In a lighting panel the neutral is insulated from the earthed box. Needed is the support for its copper riser, a strip 38 mm wide and 4 mm thick that carries 225 A. Measure from the riser's lug bolt, y up, and from the steel pan behind.

- An insulating polycarbonate sheet, 0.8 mm thick, covers the pan here, and the base sits on it. The riser's back lies 13 mm above the pan, so 12.2 mm above this seat.
- The M8 lug bolt sits at the origin, head behind the riser, 13 mm across flats and 5.3 mm high. Nobody can hold it during tightening.
- The riser has 4.5 mm holes at (±12, -16.5) for 4.2x13 tapping screws.
- At (±10, -28) threaded collars of 9 mm diameter stand 1 mm out of its back, and their screws reach 2 mm.
- The pan offers M4 threads at (±36, 0).
- Another insulator begins at y -38.
- Dry air, 40 °C outside the box.
- 3,000 a year.

Glass-filled, flame-retardant PBT insulates the riser and is stiff enough to take screws directly. Injection moulding forms all the seats at once.

The base is a tray 86 mm wide, 75 mm long and 12.2 mm high, open toward the pan, with 2.5 mm walls. Its lower edge lies at y -37.5, half a millimetre clear of the next insulator. Crossed ribs under the floor stiffen it.

A hexagonal pocket, 13.4 mm across flats and 5.5 mm deep, holds the lug bolt's head while the nut is tightened from the front. Two blind pilots, 10.6 mm deep, take the riser's screws, which enter 13 - 4 = 9 mm and so cannot reach the pan. The pan screws pass through bosses over the full height, so tightening them does not bow the floor.

Two 10 mm holes through the floor at (±10, -28) clear the riser's collars and screw ends. Without them the riser would rock on the collars.

The part in FreeCAD (millimetres):

```python
"""Neutral base. Carries the neutral riser, whose steps reach out over the next insulator. Z = 0 is the seat on the insulating sheet, 0.8 in front of the pan."""

import FreeCAD as App
import Part
from FreeCAD import Vector
from math import cos, pi, radians, sin, tan

SIDES = (-1, 1)
DRAFT = 1
ROOT_R = 0.6
FIT = 0.1
PILOT_D, PILOT_DEPTH, CLEAR_D = 3.3, 10.6, 4.5  # pilots for 4.2 tapping screws, clearance for the M4 pan screws
INSULATOR_T = 0.8
BAR_STANDOFF = 13
BASE_H = BAR_STANDOFF - INSULATOR_T
BASE_WALL = 2.5
BASE_R = 4
BASE_RIB_T = 2
BASE_WEB_H = 5
SCREW_BOSS_D, BOLT_BOSS_D, BOSS_FLARE = 9.5, 19, 1
HEAD_POCKET_FLATS, HEAD_POCKET_DEPTH = 13.4, 5.5
RISER_FIRST, RISER_RISE, RISER_TREAD = -28, 13, 32
RISER_SCREWS = [(side * 12, -16.5) for side in SIDES]
NEUTRAL_STEPS = [(RISER_FIRST - RISER_TREAD * k, RISER_RISE * k) for k in range(3)]
NEUTRAL_BASE_W, NEUTRAL_BASE_L = 86, 75
NEUTRAL_BASE_SCREWS = [(side * 36, 0) for side in SIDES]
COLLAR_RELIEF_D = 10
STRIP_FIXING = 10
UP, DOWN = Vector(0, 0, 1), Vector(0, 0, -1)


def rectangle(width, length, z, r=0):
    """A centred rectangular wire at height z, with corners of radius r."""
    x, y = width / 2 - r, length / 2 - r
    corners = [Vector(x, y, z), Vector(-x, y, z), Vector(-x, -y, z), Vector(x, -y, z)]
    if r == 0:
        return Part.makePolygon(corners + corners[:1])
    arcs = [Part.makeCircle(r, corner, UP, 90 * k, 90 * (k + 1)) for k, corner in enumerate(corners)]
    edges = []
    for arc, following in zip(arcs, arcs[1:] + arcs[:1]):
        edges += [arc, Part.makeLine(arc.Vertexes[-1].Point, following.Vertexes[0].Point)]
    return Part.Wire(edges)


def drafted(width, length, z, amount, r=0):
    """A rectangle extruded up or down Z, narrowing as it goes."""
    inset = abs(amount) * tan(radians(DRAFT))
    end = rectangle(width - 2 * inset, length - 2 * inset, z + amount, r - inset if r else 0)
    return Part.makeLoft([rectangle(width, length, z, r), end], True, True)


def cored(d, depth, mouth, direction=DOWN):
    """A moulded hole down from its mouth; d holds at half its depth."""
    taper = depth / 2 * tan(radians(DRAFT / 2))
    return Part.makeCone(d / 2 + taper, d / 2 - taper, depth, mouth, direction)


def tray_room(width, length):
    return drafted(width - 2 * BASE_WALL, length - 2 * BASE_WALL, 0, BASE_H - BASE_WALL, BASE_R - BASE_WALL)


def base_boss(d, height):
    """A boss that hangs from the tray's floor, flared at its root."""
    root, r = BASE_H - BASE_WALL, d / 2 + height * tan(radians(DRAFT))
    points = [(0, root - height), (d / 2, root - height), (r, root - BOSS_FLARE), (r + BOSS_FLARE + FIT, root + FIT), (0, root + FIT)]
    profile = Part.makePolygon([Vector(x, 0, z) for x, z in points + points[:1]])
    return Part.Face(profile).revolve(Vector(0, 0, 0), UP, 360)


def head_pocket(x, y):
    """A hexagonal pocket for a bolt's head, narrowing downward."""
    def hexagon(flats, z):
        r = flats / 2 / cos(pi / 6)
        return Part.makePolygon([Vector(x + r * cos(k * pi / 3), y + r * sin(k * pi / 3), z) for k in (0, 1, 2, 3, 4, 5, 0)])

    inset = HEAD_POCKET_DEPTH * tan(radians(DRAFT))
    bottom = hexagon(HEAD_POCKET_FLATS - 2 * inset, BASE_H - HEAD_POCKET_DEPTH)
    return Part.makeLoft([bottom, hexagon(HEAD_POCKET_FLATS, BASE_H)], True, True)


def insulating_base(width, length, fixings, screws, bolts):
    """A ribbed tray, hollow toward the pan, with bosses: bored for its fixings, blind for the riser's screws, and with a hexagon for each lug bolt's head."""
    root = BASE_H - BASE_WALL
    base = drafted(width, length, 0, BASE_H, BASE_R).cut(tray_room(width, length))

    ribs = [drafted(BASE_RIB_T, length - BASE_WALL, root, -BASE_WEB_H).translated(Vector(x, 0, 0)) for x, _ in bolts]
    ribs.append(drafted(width - BASE_WALL, BASE_RIB_T, root, -BASE_WEB_H).translated(Vector(0, bolts[0][1], 0)))
    base = base.multiFuse(ribs).removeSplitter()

    # The inside corners along which the walls and ribs stand on the tray's floor
    roots = [e for e in base.Edges if all(abs(v.Z - root) < 1e-4 for v in e.Vertexes)]
    base = base.makeFillet(ROOT_R, roots)

    bosses = [base_boss(SCREW_BOSS_D, root).translated(Vector(x, y, 0)) for x, y in fixings + screws]
    bosses += [base_boss(BOLT_BOSS_D, HEAD_POCKET_DEPTH).translated(Vector(x, y, 0)) for x, y in bolts]
    base = base.multiFuse(bosses).removeSplitter()

    holes = [cored(CLEAR_D, BASE_H, Vector(x, y, 0), UP) for x, y in fixings]
    holes += [cored(PILOT_D, PILOT_DEPTH, Vector(x, y, BASE_H)) for x, y in screws]
    holes += [head_pocket(x, y) for x, y in bolts]
    for hole in holes:
        base = base.cut(hole)
    return base


base = insulating_base(NEUTRAL_BASE_W, NEUTRAL_BASE_L, NEUTRAL_BASE_SCREWS, RISER_SCREWS, [(0, 0)])
for side in SIDES:  # room for the riser's collars
    base = base.cut(cored(COLLAR_RELIEF_D, BASE_WALL, Vector(side * STRIP_FIXING, NEUTRAL_STEPS[0][0], BASE_H)))

result = base.removeSplitter()
Part.show(result)
```
